Two of a racing quadcopter's four rotors turn clockwise, seen from above. They need a propeller of the 5 inch class.

- Seat: a flat face 11.5 mm across. From it rises a 5 mm shaft, plain for 4.6 mm and threaded M5 above.
- The hub is 7 mm high; a nut with an 11.8 mm flange clamps it, and the torque passes by friction.
- Duty: about 16 N of lift at 31,000 rpm from 0.18 N m.
- The nearest frame post stands 79.9 mm from the axis; the next rotor's axis is 160.5 mm away.
- Balance matters at that speed, and the nut must seat flat.
- It hits gates and grass, and should bend before it shatters.
- Expect 2,000 a year on new craft, with spares on top.

Polycarbonate is tough enough to bend in a strike, and moulding repeats the twisted blades exactly. Three blades reach 64.7 mm from the axis, 15 mm clear of the nearest post.

Spin and lift both load their roots. Each weighs about 0.9 g, centred near 31 mm, and pulls outward with 0.0009 × 0.031 × 3,246² = 290 N. The root, about 20 mm² in section, sees some 15 MPa. Lift alone would bend it with about 35 MPa more: 5.3 N × 36 mm / 5.4 mm³, for the section thins toward its edges and keeps two thirds of the modulus of a 12.2 × 2 mm rectangle. Together that is 50 MPa, under polycarbonate's yield near 60 MPa, and the outward pull straightens the blade and eases the bending. Thickness falls from 2 mm at the root to 1.2 mm over the outer part. Edges are 0.7 mm so that the mould fills.

Six pockets from below core the hub to walls near 1.3 mm, which avoids sink marks. The bore's lowest 3 mm has no draft and centres the hub on the plain shank. Three pointed wells lie under the nut's flange: the gate sits sunk in one, so the nut seats flat, and the other two keep the balance.

The part in FreeCAD (millimetres):

```python
"""Propeller CW."""

import math
import FreeCAD as App
import Part
from FreeCAD import Vector

STUD_D = 5
BLADES, HUB_D, HUB_H, HUB_DRAFT = 3, 13.5, 7, 0.6
HUB_BORE, HUB_LAND = STUD_D, 3  # a land without draft centres the hub on the plain shank of the 5 mm shaft
POCKETS, POCKET_R, POCKET_W, POCKET_ARC, POCKET_H = 6, 4.65, 1.6, 26, 5.4
WELL_R, WELL_D, WELL_H, WELL_ANGLE = 4.4, 2.4, 0.2, 180 / POCKETS  # three pointed wells on the ribs, under the nut's flange: the gate lies sunk in one, the others keep the balance
CAMBER, BLADE_EDGE = 0.05, 0.7
BLADE = [  # radius, leading edge (across, high), trailing edge (across, high), thickness
    (4.5, 3.7, 5.7, -4.0, 1.1, 2.4), (9, 5.2, 6.2, -7.0, 0.8, 2.0), (16, 6.3, 6.5, -8.1, 0.7, 1.6), (23, 7.0, 6.4, -7.5, 0.8, 1.4),
    (31, 7.2, 6.0, -6.1, 1.1, 1.3), (40, 6.9, 5.4, -4.8, 1.7, 1.2), (49, 6.0, 4.8, -4.0, 2.2, 1.2), (56, 4.7, 4.3, -3.3, 2.6, 1.2),
    (61, 3.6, 4.1, -2.5, 2.9, 1.2), (63.5, 2.7, 3.9, -2.0, 3.0, 1.2), (64.7, 1.3, 3.7, -1.3, 3.1, 1.1)]
ORIGIN, Z_AXIS = Vector(0, 0, 0), Vector(0, 0, 1)


def turned(profile, angle=360):
    """The solid of a half section, given as (radius, height) corners."""
    points = [Vector(r, 0, z) for r, z in profile]
    return Part.Face(Part.makePolygon(points + points[:1])).revolve(ORIGIN, Z_AXIS, angle)


def drill_hole(d, depth):
    """A blind hole from z = 0 downward, with a 118 degree point."""
    return turned([(0, 0), (0, -depth - 0.3 * d), (d / 2, -depth), (d / 2, 0)])


def camber_line(row, u):
    """The point of a blade section's mean line at the fraction u of its chord."""
    r, lead_y, lead_z, trail_y, trail_z, _ = row
    return Vector(r, lead_y + (trail_y - lead_y) * u, lead_z + (trail_z - lead_z) * u + 4 * CAMBER * (lead_y - trail_y) * u * (1 - u))


def spline(points, parameters):
    curve = Part.BSplineCurve()
    curve.interpolate(Points=points, Parameters=parameters)
    return curve.toShape()


def blade_section(row):
    stations = [0, 0.08, 0.2, 0.4, 0.6, 0.8, 1]
    fullness = [0, 0.6, 0.9, 1, 0.9, 0.65, 0]
    upper, lower = ([camber_line(row, u) + Vector(0, 0, side * (BLADE_EDGE + (row[5] - BLADE_EDGE) * f) / 2) for u, f in zip(stations, fullness)] for side in (1, -1))
    return Part.Wire([spline(upper, stations), Part.makeLine(upper[-1], lower[-1]),
                      spline(lower, stations), Part.makeLine(lower[0], upper[0])])


def make_pocket():
    """A curved slot with round ends and 1 degree of draft, from the x axis onward."""
    low = POCKET_W / 2
    high = low - POCKET_H * math.tan(math.radians(1))
    middle = turned([(POCKET_R - low, 0), (POCKET_R + low, 0), (POCKET_R + high, POCKET_H), (POCKET_R - high, POCKET_H)], POCKET_ARC)
    end = Part.makeCone(low, high, POCKET_H, Vector(POCKET_R, 0, 0), Z_AXIS, 180)
    ends = [end.rotated(Vector(POCKET_R, 0, 0), Z_AXIS, 180), end.rotated(ORIGIN, Z_AXIS, POCKET_ARC)]
    return middle.fuse(ends).removeSplitter()


def make_propeller_ccw():
    bore, draft = HUB_BORE / 2, HUB_H * math.tan(math.radians(HUB_DRAFT))
    blade = Part.makeLoft([blade_section(row) for row in BLADE], True, False, False, 8)
    hub = turned([(0, 0), (HUB_D / 2 - draft / 2, 0), (HUB_D / 2, HUB_H / 2), (HUB_D / 2 - draft / 2, HUB_H), (0, HUB_H)])
    propeller = hub.fuse([blade.rotated(ORIGIN, Z_AXIS, k * 360 / BLADES) for k in range(BLADES)]).removeSplitter()

    cuts = [turned([(0, 0), (bore + 0.3, 0), (bore, 0.3), (bore, HUB_LAND), (bore + draft, HUB_H), (0, HUB_H)])]
    pocket = make_pocket()
    for k in range(POCKETS):
        cuts.append(pocket.rotated(ORIGIN, Z_AXIS, k * 360 / POCKETS - POCKET_ARC / 2))
    well = drill_hole(WELL_D, WELL_H).translated(Vector(WELL_R, 0, HUB_H))
    for k in range(BLADES):
        cuts.append(well.rotated(ORIGIN, Z_AXIS, WELL_ANGLE + k * 360 / BLADES))
    return propeller.cut(cuts).removeSplitter()


result = make_propeller_ccw().mirror(ORIGIN, Vector(0, 1, 0))
Part.show(result)
```
